- Keeps a battery and a circuit board dry (IP67) inside a prosthetic forearm; both must come out at the wrist end.
- Datum: elbow axis; x toward the wrist, z up, y toward the body. The wrist's axis lies at z = -10.
- Battery: 67 x 37 x 18.8 mm with rounded sides, 98 g. Board: 54 x 36 x 1.2.
- Mouth: a metal seal ring is bonded in at x = 185; spigot 48.6 mm outside, 4 long, flange 51.2.
- The tray slides in from the wrist through a 50.8 mm round opening that ends at x = 176; from there to the mouth there is 52 mm.
- Two screw posts below, at x = 116 and 138, rise to z = -32.2.
- A spring drum ends at x = 113.5, on the side away from the body.
- Fixing face at z = 1.5, with screws at x = 97.5, y = 7 and 14.
- Five leads with plugs fitted enter from the elbow end.
- 200 a year.

One closed tube with a single mouth has the fewest joints to seal. With rails and ribs inside, and a lead duct that stands out of its end wall, it can't be machined in one piece, so it is sintered in PA12 and lacquered against seepage.

The tube is 50.2 mm outside with 1.4 mm walls, which leaves 0.3 a side in the round opening. It widens to 51.2 only near the mouth, which stays on the wrist's side of that opening. A flat underneath clears the two screw posts.

The battery lies in the upper half, in three ribs cut to its outline. The board slides into rails below, and two screws at the rails' ends shut it in. Both move straight out through the mouth.

The leads enter by a slot of 13 x 5 mm, wide enough for the plugs and 4 mm long, so that potting can fill it. At the mouth a 49 mm recess takes the ring's spigot with 0.2 all round for the bond. A lug reaches toward the elbow, to the two fixing screws.

The part in FreeCAD (millimetres):

```python
"""Battery tray. Keeps battery, main board and all their plugs dry. Both come out through the wrist."""

import FreeCAD as App
import Part
from FreeCAD import Vector

WRIST_DROP = 10
BATTERY = (67, 37, 18.8)
BATTERY_AT = (115.8, 0)
MAIN_BOARD, MAIN_BOARD_Z = (54, 36, 1.2), -15
CASE_TOP = 1.5
TRAY_SCREWS = [(97.5, 7), (97.5, 14)]
TRAY_LUG = 3
TRAY_R = 23.7
TRAY_WALL = 1.4
TRAY_FLAT = (146, -30.4)
TRAY_RIBS = (122, 146, 168)
TRAY_MOUTH, TRAY_MOUTH_R, TRAY_LAP = 185, 25.6, (24.3, 4)  # where its turned ring begins, and the ring's spigot: radius and length
TRAY_WAY, TRAY_WAY_AT = (13, 5, 4), (9, -23)  # the slot for the harness: width, height and length
X, Y, Z = Vector(1, 0, 0), Vector(0, 1, 0), Vector(0, 0, 1)


def belt(centre, half, r):
    """Two circles and the tangents between them."""
    a, b = centre - Y * half, centre + Y * half
    return Part.Face(Part.Wire([
        Part.Arc(a + Z * r, a - Y * r, a - Z * r).toShape(),
        Part.LineSegment(a - Z * r, b - Z * r).toShape(),
        Part.Arc(b - Z * r, b + Y * r, b + Z * r).toShape(),
        Part.LineSegment(b + Z * r, a + Z * r).toShape(),
    ]))


def rod(start, way, d, length):
    return Part.makeCylinder(d / 2, length, start, way)


def block(x0, x1, y0, y1, z0, z1):
    return Part.makeBox(abs(x1 - x0), abs(y1 - y0), abs(z1 - z0), Vector(min(x0, x1), min(y0, y1), min(z0, z1)))


def along_axis(points):
    """A turned piece from half its section, as radius and x."""
    outline = Part.makePolygon([Vector(x, 0, r - WRIST_DROP) for r, x in points + points[:1]])
    return Part.Face(outline).revolve(Vector(0, 0, -WRIST_DROP), X, 360)


def cells(grow, x):
    r = BATTERY[2] / 2
    return belt(Vector(x, BATTERY_AT[1], 0), BATTERY[1] / 2 - r, r + grow)


TRAY_FLOOR = BATTERY_AT[0] - 0.2
MAIN_BOARD_END = BATTERY_AT[0] + MAIN_BOARD[0]
MAIN_BOARD_SCREWS = [(side * (MAIN_BOARD[1] / 2 + 1.2), MAIN_BOARD_Z + 2.1) for side in (-1, 1)]  # their heads shut the board in its rails


def tray_way(grow=0.0):
    half = (TRAY_WAY[0] - TRAY_WAY[1]) / 2
    return belt(Vector(TRAY_FLOOR, *TRAY_WAY_AT), half, TRAY_WAY[1] / 2 + grow).extrude(X * -TRAY_WAY[2])


def flat(lift):
    return block(100, TRAY_FLAT[0] + lift, -30, 30, -40, TRAY_FLAT[1] - TRAY_WALL + lift)  # clears the two screw posts


back, out, edge, lap = TRAY_FLOOR - TRAY_WALL, TRAY_R + TRAY_WALL, MAIN_BOARD[1] / 2, TRAY_MOUTH - TRAY_LAP[1] - 0.3
room = along_axis([
    (0, TRAY_FLOOR), (TRAY_R, TRAY_FLOOR), (TRAY_R, lap),
    (TRAY_LAP[0] + 0.2, lap), (TRAY_LAP[0] + 0.2, TRAY_MOUTH), (0, TRAY_MOUTH),
]).cut(flat(TRAY_WALL))
shelf = BATTERY_AT[1] - BATTERY[2] / 2 - 1.8
ribs = [block(x - 0.8, x + 0.8, -30, 30, shelf, 20) for x in TRAY_RIBS]
rails = [block(TRAY_FLOOR, MAIN_BOARD_END + 0.1, side * (edge - 1), side * 30, MAIN_BOARD_Z - 5.5, shelf + 0.5) for side in (-1, 1)]
for solid in ribs + rails:
    room = room.cut(solid)

tray = along_axis([
    (0, back), (out - 0.8, back), (out, back + 0.8), (out, lap - 3),
    (TRAY_MOUTH_R, lap - 1), (TRAY_MOUTH_R, TRAY_MOUTH), (0, TRAY_MOUTH),
]).cut(flat(0))
tray = tray.fuse(block(TRAY_SCREWS[0][0] - 3.5, TRAY_FLOOR, 3.5, 17.5, CASE_TOP, CASE_TOP + TRAY_LUG))
tray = tray.fuse(tray_way(TRAY_WALL)).removeSplitter()
tray = tray.cut(room)
tray = tray.cut(cells(0.2, TRAY_FLOOR).extrude(X * BATTERY[0]))
tray = tray.cut(tray_way())
tray = tray.cut(block(BATTERY_AT[0], MAIN_BOARD_END + 1, -edge - 0.15, edge + 0.15, MAIN_BOARD_Z - MAIN_BOARD[2] - 0.1, MAIN_BOARD_Z + 0.1))
for y, z in MAIN_BOARD_SCREWS:
    tray = tray.cut(rod(Vector(MAIN_BOARD_END + 0.1, y, z), -X, 1.75, 7.5))
for x, y in TRAY_SCREWS:
    tray = tray.cut(rod(Vector(x, y, CASE_TOP), Z, 3.2, TRAY_LUG))

result = tray.removeSplitter()
Part.show(result)
```
